This flange closes a CF40 port (ISO 3669) and carries a thermocouple feedthrough at its centre. Measured from its outer face, it is 12.7 mm thick and 70 mm across, with six M6 bolts on a 58.7 mm circle. On the port side it seals on a copper gasket, 48.15 mm outside, 37 mm inside and 2 mm thick, with a knife edge on 41.9 mm, 0.65 mm under the face. A 304 stainless tube enters from the outer face: neck 18 mm across with a 1 mm wall, ending 11.5 mm in, and a 19.05 mm shoulder with a 0.2 mm root radius that rests on the outer face. The tube must be joined gas-tight with no trapped gap on the vacuum side. Service runs from high vacuum to 55 bar, with bakes at 450 °C. We need 2,000 a year.

The port fixes the outside, the bolts and the knife edge, so my choices lie in the bore and the recess. I turn the flange from 304 bar, which welds to the tube, and cut both knife flanks in one chucking so that the edge runs true. The recess is 48.3 mm across and centres the gasket. The outer flank falls at 20° to a 0.5 mm root radius.

The bore is 18.1 mm, with a 0.2 mm chamfer that clears the root of the tube's shoulder. The tube ends flush with the recess floor and is welded there, so the gap round it opens to air. A relief 1.5 mm wide and deep leaves a 1 mm lip round the bore. It matches the tube's 1 mm wall, so both edges melt together and little heat runs into the flange.

The mill drills six 6.7 mm holes and cuts two radial grooves, which lead helium to the gasket for leak testing.

CAD program (CadQuery, mm):

```python
"""Flange."""

from math import radians, tan
import cadquery as cq

FLANGE_D, FLANGE_T, FLANGE_CHAMFER = 70, 12.7, 0.6
BOLTS, BOLT_CIRCLE, BOLT_D, BOLT_START = 6, 58.7, 6.7, 30
RECESS_D, RECESS_DEPTH = 48.3, 1.2  # gasket recess
KNIFE_D, KNIFE_DEPTH, KNIFE_ANGLE = 41.9, 0.65, 20  # knife edge
BORE_D, LIP_W, RELIEF_W, RELIEF_DEPTH = 18.1, 1, 1.5, 1.5  # bore, weld lip and its relief
BORE_CHAMFER = 0.2  # clears the root of the tube's shoulder
ROOT_R = 0.5  # where the knife's flank meets the recess wall
LEAK_W, LEAK_DEPTH = 1.5, 1.2  # leak-test grooves
FLOOR_Z = FLANGE_T - RECESS_DEPTH
KNIFE_Z = FLANGE_T - KNIFE_DEPTH
ROOT_Z = KNIFE_Z - (RECESS_D - KNIFE_D) / 2 * tan(radians(KNIFE_ANGLE))
KNIFE_FOOT_D = KNIFE_D - 2 * (KNIFE_Z - FLOOR_Z) * tan(radians(KNIFE_ANGLE))

section = (
    cq.Sketch()
    .polygon([
        (BORE_D / 2, 0), (FLANGE_D / 2, 0), (FLANGE_D / 2, FLANGE_T), (RECESS_D / 2, FLANGE_T),
        (RECESS_D / 2, ROOT_Z), (KNIFE_D / 2, KNIFE_Z), (KNIFE_FOOT_D / 2, FLOOR_Z),
        (BORE_D / 2, FLOOR_Z), (BORE_D / 2, 0),
    ])
    .vertices(">X")
    .chamfer(FLANGE_CHAMFER)
    .reset()
    .vertices(cq.selectors.NearestToPointSelector((BORE_D / 2, 0, 0)))
    .chamfer(BORE_CHAMFER)
    .reset()
    .vertices(cq.selectors.NearestToPointSelector((RECESS_D / 2, ROOT_Z, 0)))
    .fillet(ROOT_R)
    .reset()
    .push([(BORE_D / 2 + LIP_W + RELIEF_W / 2, FLOOR_Z)])
    .rect(RELIEF_W, 2 * RELIEF_DEPTH, mode="s")
    .reset()
)

leak_grooves = (
    cq.Workplane("XY", origin=(0, 0, FLANGE_T))
    .rect(FLANGE_D + LEAK_W, LEAK_W)
    .extrude(-LEAK_DEPTH)
    .cut(
        cq.Workplane("XY", origin=(0, 0, FLANGE_T))
        .circle((RECESS_D - LEAK_W) / 2)
        .extrude(-LEAK_DEPTH)
    )
)

flange = (
    cq.Workplane("XZ")
    .placeSketch(section)
    .revolve(360, (0, 0, 0), (0, 1, 0))
    .faces(">Z")
    .workplane(origin=(0, 0, 0))
    .polarArray(BOLT_CIRCLE / 2, BOLT_START, 360, BOLTS)
    .hole(BOLT_D)
    .cut(leak_grooves)
)

result = flange
```
